- Fixed pin on which a robot's swing arm rocks. It also holds two frame plates apart and must tie them together firmly.
- Datum: the pin's middle, alike on both sides.
- Frame plates: 4 mm thick, inner faces at 41 mm, each with a 14.2 mm hole.
- Two bronze bushes of 20 mm bore run on the pin, from 29 to 40.5 mm on each side. Pressing may have closed their bores by 0.06 mm.
- Load at full bump: 3.6 kN across the pin, with up to 2.4 kN on one bush when a single wheel takes the blow.
- One plate is fitted on the bench and the other later, from outside.
- Mud and salt water; 1,200 a year.

The bushes sit close to the plates, so bending is small: at most 2.4 kN x 8.25 mm = 20 N m, or about 27 MPa in the body, even where it is bored for a thread. Strength doesn't choose the steel; salt water and easy turning do, so it is 303, though salt pits it sooner than 304.

The body is 82 mm long, which sets the distance between the plates. It is ground to 19.9 mm, so at least 0.04 mm of play is left in a bush that has closed up. A 13.9 mm spigot at each end places the plate. It is 3.2 mm long, 0.8 mm less than the plate, so a screw and thick washer pull the plate hard against the shoulder and not against the spigot. Both ends are tapped M10, 18 mm deep, and each plate can be fitted on its own from outside.

The part in CadQuery (millimetres):

```python
"""Pivot pin."""

import cadquery as cq

LEAD_IN = 0.5  # chamfer on shaft ends and bores
PITCH = {3: 0.5, 4: 0.7, 5: 0.8, 6: 1, 8: 1.25, 10: 1.5, 12: 1.75, 16: 2}
PLATE_T = 4
FRAME_IN = 41
FRAME_OUT = FRAME_IN + PLATE_T
SPIGOT_D, SPIGOT_TAP, SPIGOT_SHORT = 13.9, 18, 0.8
PIVOT_D, PIVOT_PLAY = 20, 0.1


def tapped_ends(solid, half, d, depth):
    """Taps both ends of a piece that lies along z; the drill runs three pitches deeper."""
    core, deep = d - PITCH[d], depth + 3 * PITCH[d]
    section = [(0, 0), (d / 2, 0), (d / 2, depth), (core / 2, depth), (core / 2, deep), (0, deep + 0.3 * core)]
    tap = (
        cq.Workplane("XZ")
        .polyline([(r, half - z) for r, z in section])
        .close()
        .revolve(360, (0, 0, 0), (0, 1, 0))
    )
    return solid.cut(tap).cut(tap.mirror("XY"))


half = FRAME_OUT - SPIGOT_SHORT

pin = (
    cq.Workplane("XY")
    .circle((PIVOT_D - PIVOT_PLAY) / 2)
    .extrude(FRAME_IN, both=True)
    .union(cq.Workplane("XY").circle(SPIGOT_D / 2).extrude(half, both=True))
    .faces("<Z or >Z")
    .edges()
    .chamfer(LEAD_IN)
)

result = tapped_ends(pin, half, 10, SPIGOT_TAP)
```
